Datum: steering axis; height 0 is the tops of two ledges in the truck's tower.
- Job: carries the steered drive wheel's slewing ring and the steering gearbox.
- Ring: 165 mm outside, underside at +10, ten M5 on a 147 circle; its turning half reaches 116.
- Gearbox: axis 120 to the left, flange at +12, pilot 40, four M5 on a 52 circle.
- Below turns a gear of 204 mm diameter, top at -4.
- Ledges: on side plates with inner faces at ±180; 13 mm holes at ±165, 10 and 83 behind the axis.
- Rear plate: 105 behind, 6.6 mm holes at ±68, height +6.
- Two M8 stop posts, 89 ahead and behind, 31 left.
- Cables: 32 mm ways at ±116, 79 behind.
- M4: switch 113 right, ±10 lengthways; terminals 116±26 right, 47 ahead.
- Load: 2.5 kN up when braking, 1.4 kN along the floor, 262 below.
- 150 a year.

Ring and pinion must keep their 120 mm centre distance, so both seats belong in one piece and are cut in one set-up. The blank is laser-cut from 12 mm S355.

The ring sits in a recess 165.15 mm wide and 2 mm deep, which puts its underside at +10. A 126 mm opening clears its turning half. The gearbox's 40 mm pilot bore goes right through. Its screws come from below, where only 4 mm remain above the gear, so their heads sink into counterbores 5.5 mm deep.

The deck is bolted, because welding it in would warp the ring's seat. It is 354 mm wide and slides in with 3 mm to each side plate. Four M10 threads meet the ledges' holes, and two M6 threads in the rear edge meet the upright plate.

The model, in OpenSCAD:

```openscad
// Drive deck. About the steering axis, with z = 0 on the floor, so the ledges'
// tops are at z = 262; the constants count x from a plane 185 behind the axis.
// The slewing ring and the steering gearbox sit in bored seats. It slides in on
// the ledges, clear of both side plates, and is bolted, so that no weld warps them.

$fn = 192;
eps = 0.01;

SIDES = [-1, 1];
PITCH = 1;  // M6, ISO 261
CORE = 5;  // M6
CLEAR = 5.5;  // M5, ISO 273
COUNTERBORE = 9.5;  // M5
LEAD_IN = 0.5;
DECK = 12;
CHEEK_Y = 180;
MAST_X = 68;
MAST_BACK = MAST_X + DECK;
DRIVE_DECK_Z = 262;
DRIVE_DECK_TOP = DRIVE_DECK_Z + DECK;
DECK_PORT = [106, 116, 32];  // x, y and size of the cable ways
DRIVE_DECK_Y = CHEEK_Y - 3;  // room for the welds' pull and the powder
DRIVE_DECK_EDGE = [[218, DRIVE_DECK_Y], [258, 138], [286, 50]];
EDGE_R = 15;
EDGE_BEVEL = 7;
LEDGE_W = 30;
LEDGE_SCREW_X = [102, 175];
LEDGE_SCREW_Y = CHEEK_Y - LEDGE_W / 2;
DECK_SCREW_Y = 68;
STEER_X = 185;
STEER_MODULE = 2;
STEER_TEETH = 100;
STEER_PINION_TEETH = 20;
STEER_PINION_Y = STEER_MODULE * (STEER_TEETH + STEER_PINION_TEETH) / 2;
RING_SPLIT = 122;
RING_D = 165;
RING_OUTER_PCD = 147;
RING_HOLES = 10;
RING_Z = DRIVE_DECK_TOP - 2;
STOP_PIN_L = 65;
STOP_PIN_R = 33;
STOP_POST_R = 94;
STOP_POST_ANGLE = 19;
GEARBOX_PILOT = 40;
GEARBOX_PCD = 52;
GEARBOX_GRIP = 6.5;  // deck left over the gearbox screws' heads
SWITCH_SIZE = [26, 40, 12];
SWITCH_GAP = 2;
SWITCH_Y = -STOP_PIN_R - STOP_PIN_L - SWITCH_GAP - SWITCH_SIZE[0] / 2;
BUSBAR_AT = [232, -116];

// An outline from its half on the positive side of the first axis.
function mirrored(half) =
    concat(half, [for (k = [len(half) - 1 : -1 : 0]) [half[k][0], -half[k][1]]]);

module outline() {
    hull() {
        offset(r = EDGE_R) offset(delta = -EDGE_R)
            polygon(mirrored(concat([[MAST_BACK, DRIVE_DECK_Y]], DRIVE_DECK_EDGE)));
        // bevelled back corners
        polygon(mirrored([
            [MAST_BACK, DRIVE_DECK_Y - EDGE_BEVEL],
            [MAST_BACK + EDGE_BEVEL, DRIVE_DECK_Y]
        ]));
    }
}

// A hole through the deck.
module drill(d) {
    translate([0, 0, DRIVE_DECK_Z - eps])
        cylinder(d = d, h = DECK + 2 * eps);
}

// A bored hole with its lead-in, from the deck's top.
module seat(d, depth) {
    translate([0, 0, DRIVE_DECK_TOP - depth])
        cylinder(d = d, h = depth + eps);
    translate([0, 0, DRIVE_DECK_TOP - LEAD_IN])
        cylinder(r1 = d / 2, r2 = d / 2 + LEAD_IN + eps, h = LEAD_IN + eps);
}

// A blind thread along +z, drilled three pitches deeper.
module tap(d, depth) {
    bottom = depth + 3 * PITCH;
    rotate_extrude()
        polygon([
            [0, -eps],
            [d / 2, -eps],
            [d / 2, depth],
            [CORE / 2, depth],
            [CORE / 2, bottom],
            [0, bottom + CORE / 2 / tan(118 / 2)]
        ]);
}

// For a cap screw from below.
module counterbore() {
    drill(CLEAR);
    translate([0, 0, DRIVE_DECK_Z - eps])
        cylinder(d = COUNTERBORE, h = DECK - GEARBOX_GRIP + eps);
}

difference() {
    translate([-STEER_X, 0, DRIVE_DECK_Z])
        linear_extrude(DECK) outline();

    // slewing ring
    drill(RING_SPLIT + 4);
    seat(RING_D + 0.15, DRIVE_DECK_TOP - RING_Z);
    for (k = [0 : RING_HOLES - 1])
        rotate([0, 0, (k + 0.5) * 360 / RING_HOLES])
            translate([RING_OUTER_PCD / 2, 0, 0]) drill(5);

    // steering gearbox
    translate([0, STEER_PINION_Y, 0]) {
        seat(GEARBOX_PILOT, DECK + eps);
        for (a = [45 : 90 : 315])
            rotate([0, 0, a])
                translate([GEARBOX_PCD / 2, 0, 0]) counterbore();
    }

    // stop posts
    for (s = SIDES)
        translate([s * STOP_POST_R * cos(STOP_POST_ANGLE), STOP_POST_R * sin(STOP_POST_ANGLE), 0])
            drill(8);

    // steering switch
    for (s = SIDES)
        translate([s * 10, SWITCH_Y, 0]) drill(4);

    translate([-STEER_X, 0, 0])
        for (s = SIDES) {
            // cable ways
            translate([DECK_PORT[0], s * DECK_PORT[1], 0]) drill(DECK_PORT[2]);

            // busbar
            translate([BUSBAR_AT[0], BUSBAR_AT[1] + s * 26, 0]) drill(4);

            // ledge screws
            for (x = LEDGE_SCREW_X)
                translate([x, s * LEDGE_SCREW_Y, 0]) drill(10);

            // screws through the mast into the back edge
            translate([MAST_BACK, s * DECK_SCREW_Y, DRIVE_DECK_Z + DECK / 2])
                rotate([0, 90, 0]) tap(6, 17);
        }
}
```
